One of two folding blades on a drone rotor that turns anticlockwise seen from above.
- It pivots 36 mm from the rotor's axis on an upright steel bush, 9.9 mm outside.
- It lies between two flat plastic washers, 27 mm across, with 12.2 mm between them.
- An O-ring, 17 mm bore and 2.5 mm thick, sits on top, squeezed a fifth, and gives the pivot some drag.
- It swings by hand for packing; spinning pulls it straight.
- Its tip stays within 500 mm of the rotor's axis.
- Lift per blade: 55 N at 2,100 rpm in hover, 92 N at 2,750 rpm at most.
- Sun, dust, chemicals, knocks from crops.
- 120,000 a year; dealers replace them in pairs.

At 120,000 a year I mould it, in PA6-GF30, parted along the camber surface. The tip lies 446 mm from the pivot, 482 mm from the axis. Twist falls from 29° at the widest chord, 80 mm, to 9° at the tip, which keeps the pitch near 0.5 m along the span. The aerofoil is at most 4.6 mm thick, so it cools evenly.

At full speed the blade pulls with 0.11 kg x 0.22 m x 288² = 2.0 kN. The root is a 30 mm disc, 12 mm thick. Beside the eye about 190 mm² remain after grooves, so the mean stress is 11 MPa. The fluted shank is the smaller section: about 150 mm² next to the disc, so 13 MPa. The top groove is 1.8 mm deep for the O-ring; the lower one and four flutes under the shank core out thick plastic.

The tip is set 16 mm high, so the outward pull works against the bending from lift. Bending in the fluted shank, and just outside it, is still the thing to test first. Blades are sorted by moment and fitted in matched pairs.

CAD program (CadQuery, mm):

```python
"""Blade CCW. The origin lies on the pivot's axis, 36 mm from the rotor's, at half the root's thickness; x points to the tip, z up."""

from math import cos, radians, sin, sqrt
import cadquery as cq

ROOT_T = 12
ROOT_D = 30
BUSH_D = 10
DRAG_GROOVE = 1.8
BLADE = [(8, 24, 10.5, 0, 0, 0, 0), (24, 27, 10, 3, 0, 0, 0.1), (44, 42, 7, 17, -4, 0, 0.5), (68, 68, 4.6, 28, -11, -2, 0.9),
         (98, 80, 4.4, 29, -13, -2, 1), (150, 75, 4.3, 24, -11, 1, 1), (220, 64, 4.1, 18, -8, 5, 1), (300, 52, 3.8, 14, -5, 9, 1),
         (380, 39, 3.4, 11, -3, 13, 1), (425, 31, 2.8, 10, -2, 15, 1), (446, 24, 2.2, 9, -3, 16, 1)]


def revolved(corners):
    """The polygon of (r, z) corners, revolved about z."""
    return cq.Workplane("XZ").polyline(corners).close().revolve(360, (0, 0), (0, 1))


def blade_point(station, u, skin):
    """A point at the share u of the chord: on the back (skin 1), the face (-1) or the camber line (0)."""
    x, chord, thick, angle, lead, rise, foil = station
    shape = foil * 2.6 * sqrt(u) * (1 - u) + (1 - foil) * 2 * sqrt(u * (1 - u))
    along, up = chord * (0.5 - u), foil * 0.16 * chord * u * (1 - u) + skin * (0.5 + (thick / 2 - 0.5) * shape)
    a = radians(angle)
    return cq.Vector(x, lead + along * cos(a) - up * sin(a), rise + along * sin(a) + up * cos(a)) if 0 < u < 1 else \
        cq.Vector(x, lead + along * cos(a), rise + along * sin(a) + up)


CHORD_STEPS = (0, 0.04, 0.13, 0.3, 0.5, 0.7, 0.88, 1)


def blade_section(station):
    back, face = ([blade_point(station, u, skin) for u in CHORD_STEPS] for skin in (1, -1))
    curves = [cq.Edge.makeSpline(points, parameters=list(CHORD_STEPS)) for points in (back, face)]
    return cq.Wire.assembleEdges(
        [curves[0], cq.Edge.makeLine(back[-1], face[-1]), curves[1], cq.Edge.makeLine(face[0], back[0])])


def make_blade_ccw():
    """Blades are sorted by their moment about the pivot, and fitted in pairs that match within 0.2%."""
    r, half, eye = ROOT_D / 2, ROOT_T / 2, BUSH_D / 2 + 0.05
    foil = cq.Workplane(obj=cq.Solid.makeLoft([blade_section(station) for station in BLADE]))
    part = foil
    for u in (0.17, 0.39, 0.61, 0.83):      # flutes core the shank out from below
        walls = [[(x, blade_point(station, u + side, 0).y) for x, station in zip((r - 1, 24, 44, 66), BLADE)] for side in (0.065, -0.065)]
        flute = (
            cq.Workplane("XY", origin=(0, 0, -22))
            .polyline(walls[0] + walls[1][::-1]).close()
            .extrude(36, taper=0.6)
        )
        part = part.cut(flute.intersect(foil.translate((0, 0, -3.4))))
    root = (
        revolved([(0, -half), (r - 0.2, -half), (r, -0.8), (r, 0.8), (r - 0.2, half), (0, half)])
        .faces("|Z").edges().fillet(1)
        .rotate((0, 0, 0), (0, 0, 1), 180)
    )
    part = part.union(root)
    for face, floor in ((half, half - DRAG_GROOVE), (-half, -0.2)):     # the O-ring's groove, and coring
        part = part.cut(revolved([(8.35, face), (8.5, floor), (11.7, floor), (11.85, face)]))
    return part.cut(revolved([(0, -half), (eye + 0.06, -half), (eye, -0.8), (eye, 0.8), (eye + 0.06, half), (0, half)]))


result = make_blade_ccw()
```
